The front flap of a mulching head is swung by one hydraulic cylinder. Its rod eye is pinned between two of these lugs on the flap. Measure from the pin's axis, along the flap toward its free edge and square to it.

- The pin is 20 mm thick; the rod eye is 40 mm wide and 34 mm across.
- The lugs stand on a flat steel plate 56 mm from the pin. The plate runs from 5 to 101 mm toward the free edge.
- The pin is kept by a flag on the outside of one lug. The flag's M8 screw sits 41 mm toward the free edge and 33 mm toward the plate.
- The cylinder pushes or pulls with up to 14 kN on the pair. Its direction turns by about 60 degrees as the flap opens.
- Branches and stones strike it.
- 120 a year.

The pin lies just beyond the plate's end, so the lug leans: a tapered plate from a long foot to a round head. It is laser-cut from 7.9 mm S355 and welded on.

The foot is 72 mm long, from 23 to 95 mm toward the free edge, and leaves plate at both ends for the weld. The pin is 81 mm from the foot's middle. Even if 7 kN acted square to that arm, the moment would be 567 Nm, and the 72 x 7.9 mm foot would see about 83 MPa.

The head's radius is 21 mm, which leaves 11 mm of steel round the 20.3 mm hole. The M8 thread for the flag is tapped straight into the plate. Only one lug needs it, but both have it, so there is one part to cut and no wrong one to weld.

The model, in build123d:

```python
"""Clevis lug, drawn where it sits on the machine: the pin's axis is at (-964, 424), and the way along the flap to its free edge points 33 degrees below -X."""

import math
from functools import cache
from build123d import *

T6 = 6.35
T8 = 7.94
PIN_PLAY = 0.3
FLAP_HINGE = (-897, 390)
KNUCKLE_D = 36
FLAP_EDGE, FLAP_LIP = (-1070, 280), (-1030, 205)
FLAP_EYE = (-964, 424)
FLAP_FLAG_BOLT = (-16, -50)  # from the flap cylinder's front pin
CLEVIS_R = 21
FLAP_PIN_D = 20


def wrapped(wheels, grow=0):
    """The runs of a belt round wheels (u, v, r), taken anticlockwise: (start, end, outward angle) from each wheel to the next."""
    runs = []
    for (u0, v0, r0), (u1, v1, r1) in zip(wheels, wheels[1:] + wheels[:1]):
        a = math.atan2(v1 - v0, u1 - u0) - math.acos((r0 - r1) / math.hypot(u1 - u0, v1 - v0))
        out = Vector(math.cos(a), math.sin(a))
        runs.append((Vector(u0, v0) + out * (r0 + grow), Vector(u1, v1) + out * (r1 + grow), a))
    return runs


def belted(wheels, grow=0):
    """The face that a belt round the wheels encloses, grown all round."""
    runs, edges = wrapped(wheels, grow), []
    for (start, end, a), (again, _, b), (u, v, r) in zip(runs, runs[1:] + runs[:1], wheels[1:] + wheels[:1]):
        mid = a + (b - a) % math.tau / 2
        edges += [Edge.make_line(start, end)]
        if r + grow:
            edges += [Edge.make_three_point_arc(end, Vector(u, v) + Vector(math.cos(mid), math.sin(mid)) * (r + grow), again)]
    return Face(Wire(edges))


def holes(d, spots, on=Plane.XY, depth=None):
    """Holes at (u, v) of a plane: through everything, or so deep to both sides of it."""
    with Locations(*[on.location * Pos(u, v) for u, v in spots]):
        if depth:
            Cylinder(d / 2, 2 * depth, mode=Mode.SUBTRACT)
        else:
            Hole(d / 2)


Z = Vector(0, 0, 1)


def facet(a, b):
    """The plane of a section's flat from a to b, for a section drawn in XY and drawn out along z: u is z, v runs from a, and the normal is on the left."""
    run = (Vector(*b[:2]) - Vector(*a[:2])).normalized()
    return Plane(origin=(*a[:2], 0), x_dir=Z, z_dir=Z.cross(run))


def from_hinge(toward, t):
    """Where the outer face of a sheet t thick starts, if its middle points at the hinge's axis and its edge meets the knuckles."""
    run = Vector(*toward) - Vector(*FLAP_HINGE)
    way = run.normalized().rotate(Axis.Z, -math.copysign(math.degrees(math.asin(t / 2 / run.length)), run.X))
    start = Vector(*FLAP_HINGE) + way * KNUCKLE_D / 2 + Z.cross(way) * math.copysign(t / 2, run.X)
    return start.X, start.Y


FLAP_LINE = [from_hinge(FLAP_EDGE, T6), FLAP_EDGE, FLAP_LIP]
FLAP_FACE = facet(FLAP_EDGE, FLAP_LINE[0])
FLAP_LENGTH = math.dist(*FLAP_LINE[:2])
CLEVIS_AT = FLAP_LENGTH - 72


@cache
def make_clevis_lug():
    y, z = FLAP_EYE
    toe, heel = [tuple((FLAP_FACE.location * Pos(0, CLEVIS_AT + v, T6)).position)[:2] for v in (-42, 30)]
    with BuildPart() as lug:
        extrude(belted([(*toe, 0), (*heel, 0), (y, z, CLEVIS_R)]), T8)
        holes(FLAP_PIN_D + PIN_PLAY, [FLAP_EYE])
        holes(8, [(y + FLAP_FLAG_BOLT[0], z + FLAP_FLAG_BOLT[1])])
    return lug.part


result = make_clevis_lug()
```
